A small DC motor needs a pinion on its 1.5 mm knurled shaft to drive a hardened steel wheel of 51 teeth, module 0.3, 20° pressure angle, shifted −0.45, at 9.0 mm centres. Heights count from the motor's face: its front boss ends at 1.3 mm, the shaft at 3.9 mm and the room at 4.2 mm, and the wheel lies from 2.0 to 2.9 mm. The motor gives 0.021 N·m at stall, for seconds, and runs at up to 13,600 rpm. There is grease, and the temperature runs from −30 to 60 °C. The servo maker uses 50,000 pinions a year.

At 9.0 mm centres and module 0.3 the pair has 60 teeth, so the pinion gets nine.

The shaft leaves little wall in so small a pinion. Shifting the teeth outward by 0.45 modules gives a root diameter of 2.22 mm and leaves 0.385 mm of wall round the bore. It also limits undercutting.

The bore is 1.45 mm, a 0.05 mm press on the shaft. Brass yields over the knurl where a hardened ring this thin could crack. The length of 2.4 mm is for that grip, since the wheel is only 0.9 mm thick. The pinion starts 0.2 mm above the motor's boss and ends level with the shaft.

It is turned from bar with a chamfer at the bore's mouth, then hobbed; nothing blocks the hob at either end. At stall the teeth take about 0.021 ÷ 0.00135 = 16 N. Brass wears before the steel wheel does, which I accept because stall is brief.

CAD program (build123d, mm):

```python
"""Motor pinion. Z = 0 is its end toward the motor, 1.5 mm above the motor's face; Z points away from the motor."""

from collections import namedtuple
from math import acos, cos, pi, radians, sin, tan
from build123d import *

MOTOR_PINION_H = 2.4
MOTOR_PINION_BORE = 1.45
Gear = namedtuple("Gear", "module teeth shift backlash addendum pressure_angle foot", defaults=(1, 20, 0.3))  # foot: height of the root's arc, in modules
PINION_BACKLASH = 0.01
PINION_ADDENDUM = 0.9  # leaves a land of 0.34 modules on the tips
MOTOR_PINION = Gear(0.3, 9, 0.45, PINION_BACKLASH, PINION_ADDENDUM)
BORE_CHAMFER = 0.1
TOOTH_LEAD = 0.2
UP = (Align.CENTER, Align.CENTER, Align.MIN)


def level(z):
    return Plane.XY.offset(z)


def flat_face(builder, z):
    """The largest flat face at height z."""
    return builder.faces().filter_by(Plane.XY).filter_by_position(Axis.Z, z - 0.001, z + 0.001).sort_by(SortBy.AREA)[-1]


def tip_radius(gear):
    return gear.module * (gear.teeth / 2 + gear.addendum + gear.shift)


def root_radius(gear):
    return gear.module * (gear.teeth / 2 - 1.25 + gear.shift)


def half_tooth(gear, r):
    """Half the angle, in radians, that a tooth takes up at radius r."""
    alpha, pitch_r = radians(gear.pressure_angle), gear.module * gear.teeth / 2
    thickness = gear.module * (pi / 2 + 2 * gear.shift * tan(alpha)) - gear.backlash
    roll = acos(min(1, pitch_r * cos(alpha) / r))
    return thickness / 2 / pitch_r + tan(alpha) - alpha - tan(roll) + roll


def polar(r, angle):
    return r * cos(angle), r * sin(angle)


def toothed(gear, tip=None, root=None, turn=0):
    """The outline of a spur gear with a tooth on +X; one arc makes each root."""
    tip, root = tip or tip_radius(gear), root or root_radius(gear)
    pitch, foot = 2 * pi / gear.teeth, root + gear.foot * gear.module
    start = max(foot, gear.module * gear.teeth / 2 * cos(radians(gear.pressure_angle)))
    radii = [start + (tip - start) * share for share in (0, 0.15, 0.4, 0.7, 1)]
    with BuildSketch() as outline:
        with BuildLine():
            for k in range(gear.teeth):
                middle = k * pitch + radians(turn)
                for side in (-1, 1):
                    flank = [polar(r, middle + side * half_tooth(gear, r)) for r in radii]
                    ThreePointArc(*flank[:3])
                    ThreePointArc(*flank[2:])
                    if start > foot:
                        Line(polar(foot, middle + side * half_tooth(gear, foot)), flank[0])
                ThreePointArc(*[polar(tip, middle + side * half_tooth(gear, tip)) for side in (-1, 0, 1)])
                ThreePointArc(polar(foot, middle + half_tooth(gear, foot)), polar(root, middle + pitch / 2), polar(foot, middle + pitch - half_tooth(gear, foot)))
        make_face()
    return outline.sketch


def turned(*profile):
    """A solid of revolution about Z from (radius, z) corners."""
    with BuildPart() as solid:
        with BuildSketch(Plane.XZ):
            Polygon(*profile, align=None)
        revolve(axis=Axis.Z)
    return solid.part


def pinion(gear, start, end, turn=0):
    """Teeth between two heights, with a lead-in at the free end."""
    tip = tip_radius(gear)
    with BuildPart() as teeth:
        with BuildSketch(level(start)):
            add(toothed(gear, turn=turn))
        extrude(amount=end - start)
        add(turned((0, start), (tip + 0.1, start), (tip + 0.1, end - TOOTH_LEAD - 0.1), (tip - TOOTH_LEAD, end), (0, end)), mode=Mode.INTERSECT)
    return teeth.part


with BuildPart() as part:
    add(pinion(MOTOR_PINION, 0, MOTOR_PINION_H))
    Cylinder(MOTOR_PINION_BORE / 2, MOTOR_PINION_H, align=UP, mode=Mode.SUBTRACT)
    chamfer(flat_face(part, 0).inner_wires()[0].edges(), BORE_CHAMFER)

result = part.part
```
